One of two arms that tighten a helmet's head band, this one swings on a peg beside the head and is drawn in at the nape by a pinion. Take as origin the point on the pinion's axis round which the racks curve. The peg is upright, 95 mm to the side and level with the origin fore and aft; its 5 mm pivot spans heights of 21.4 to 29 mm. The pinion has 12 teeth of module 1 (20°, shifted by +0.3, 14.6 mm over the tips) and turns 120° each way, where the arm must stop it. The arm meshes below the pinion, in a curved channel 23.4 mm high, between the other arm at 91.9 mm radius and a cover at 93.8 mm. It pulls with 15 N and is worn in sweat and rain; 60,000 a year.

Nylon 6 flexes without cracking and can be injection moulded at 1.5 mm, which just suits the 1.9 mm of channel: the tail runs from 92.1 to 93.6 mm radius, with 0.2 mm to the other arm and to the cover.

The tail is 23 mm high and has a slot of 39.7 × 15.1 mm round the pinion, leaving strips of about 4 mm above and below. Ten teeth stand on the lower edge. The slot's ends do the stopping: 19.87 - 7.3 = 12.57 mm each way, which is 120° at the 6 mm pitch radius, so no extra stop is needed.

From the rack a knee of 25 mm radius leads the band toward the peg while it rises. It ends in an eye of 9 mm diameter and 7 mm height, bored to 5.2 mm, with 0.3 mm free at each end of the pivot.

The part in OpenSCAD (millimetres):

```openscad
// Outer arm. A slotted tail with teeth along one edge, and an eye for the peg.
// Y is up, and Z points back along the pinion's axis.

$fn = 96;

PEG_X = 95;
PEG_D = 5;
PEG_PLAY = 0.1;
EYE_D = 9;
EYE_H = 7;
EYE_GAP = 0.3;
DIAL_Z = -29;
RACK_R = 92;
RACK_ARC = 32;
KNEE_R = 25;
KNEE_ARC = 32;
BAND_T = 1.5;
BAND_W = 12;
TAIL_W = 23;
PLAY = 0.2;
MODULE = 1;
TEETH = 12;
SHIFT = 0.3;
BACKLASH = 0.2;
PRESSURE = 20;
PITCH_R = MODULE * TEETH / 2;
TIP_R = PITCH_R + (1 + SHIFT) * MODULE;
ROOT_R = PITCH_R - (1.25 - SHIFT) * MODULE;
DIAL_TURN = 120;  // each way from the middle setting: 50 of band in all

travel = DIAL_TURN * PI / 180 * PITCH_R;
top = -DIAL_Z - EYE_GAP;
pitch = PI * MODULE;
lean = tan(PRESSURE);
slot_r = TIP_R + 0.25 * MODULE;
tooth_y = ROOT_R + 0.25 * MODULE;
tip = pitch / 4 - MODULE * lean - BACKLASH / 4;
root = tip + (slot_r + 0.2 - tooth_y) * lean;
height = RACK_R + 5;

function unit(v) = v / norm(v);

function arc(centre, r, from, to, first = 0) =
    let (steps = $fn / 2)
    [for (i = [first : steps])
        let (t = from + (to - from) * i / steps)
        centre + r * [cos(t), sin(t)]];

// Rounds the corner p between its neighbours a and b.
function bend(a, p, b, r) =
    let (
        u = unit(a - p),
        v = unit(b - p),
        half = acos(u * v) / 2,
        inward = unit(u + v),
        middle = atan2(-inward.y, -inward.x),
        sweep = (u.x * v.y - u.y * v.x < 0 ? 1 : -1) * (90 - half)
    )
    arc(p + inward * r / sin(half), r, middle - sweep, middle + sweep);

// One face of the band, seen from above, in XZ: rack, knee and run to the eye.
function band_edge(d) =
    let (
        r = RACK_R + (BAND_T + PLAY) / 2,
        a = 90 - RACK_ARC,
        b = a - KNEE_ARC,
        knee_centre = (r - KNEE_R) * [cos(a), sin(a)],
        normal = [cos(b), sin(b)],
        knee = knee_centre + KNEE_R * normal,
        end = [PEG_X - EYE_D / 2 + 1.1, -1.1],
        run = end - knee,
        // the run is an arc that leaves the knee at a tangent
        run_r = -(run * run) / (2 * (run * normal)),
        run_centre = knee - run_r * normal,
        c = atan2(end.y - run_centre.y, end.x - run_centre.x)
    )
    concat(
        arc([0, 0], r + d, 90 + RACK_ARC, a),
        arc(knee_centre, KNEE_R + d, a, b, 1),
        arc(run_centre, run_r + d, b, c, 1)
    );

module band() {
    outer = band_edge(BAND_T / 2);
    inner = band_edge(-BAND_T / 2);
    rotate([90, 0, 0])
        linear_extrude(2 * TAIL_W, center = true)
            polygon(concat(outer, [for (i = [len(inner) - 1 : -1 : 0]) inner[i]]));
}

// the arm's outline, seen from behind the head
module outline() {
    // x, y and radius of each corner
    corners = [
        [-travel, -TAIL_W / 2, 0],
        [54, -TAIL_W / 2, 8],
        [80, top - 2 - BAND_W, 8],
        [88, top - EYE_H, 8],
        [100, top - EYE_H, 0],
        [100, top, 0],
        [82, top, 20],
        [54, TAIL_W / 2, 20],
        [-travel, TAIL_W / 2, 0]
    ];
    points = [for (c = corners) [c.x, c.y]];
    polygon([
        for (i = [0 : len(corners) - 1])
            each corners[i].z == 0
                ? [points[i]]
                : bend(points[i - 1], points[i], points[i + 1], corners[i].z)
    ]);

    // rounded end, a little longer than a half circle
    bulge = TAIL_W / 2 + 1;
    end_r = (pow(TAIL_W / 2, 2) + pow(bulge, 2)) / (2 * bulge);
    translate([-travel - bulge + end_r, 0])
        circle(r = end_r);
}

module slot() {
    hull()
        for (x = [-1, 1])
            translate([x * (travel + TIP_R - slot_r), 0])
                circle(r = slot_r);
}

module tooth() {
    polygon([
        [-tip, -tooth_y],
        [-root, -slot_r - 0.2],
        [root, -slot_r - 0.2],
        [tip, -tooth_y]
    ]);
}

module tail() {
    linear_extrude(height) {
        // slot with teeth along one edge
        difference() {
            outline();
            slot();
        }
        for (k = [-5 : 4])
            translate([(k + 0.5) * pitch, 0])
                tooth();
    }
}

module eye() {
    translate([PEG_X, top - EYE_H, 0])
        rotate([-90, 0, 0])
            cylinder(d = EYE_D, h = EYE_H);
}

module eye_bore() {
    translate([PEG_X, top - EYE_H - 1, 0])
        rotate([-90, 0, 0])
            cylinder(d = PEG_D + 2 * PEG_PLAY, h = EYE_H + 2);
}

difference() {
    union() {
        intersection() {
            band();
            tail();
        }
        eye();
    }
    eye_bore();
}
```
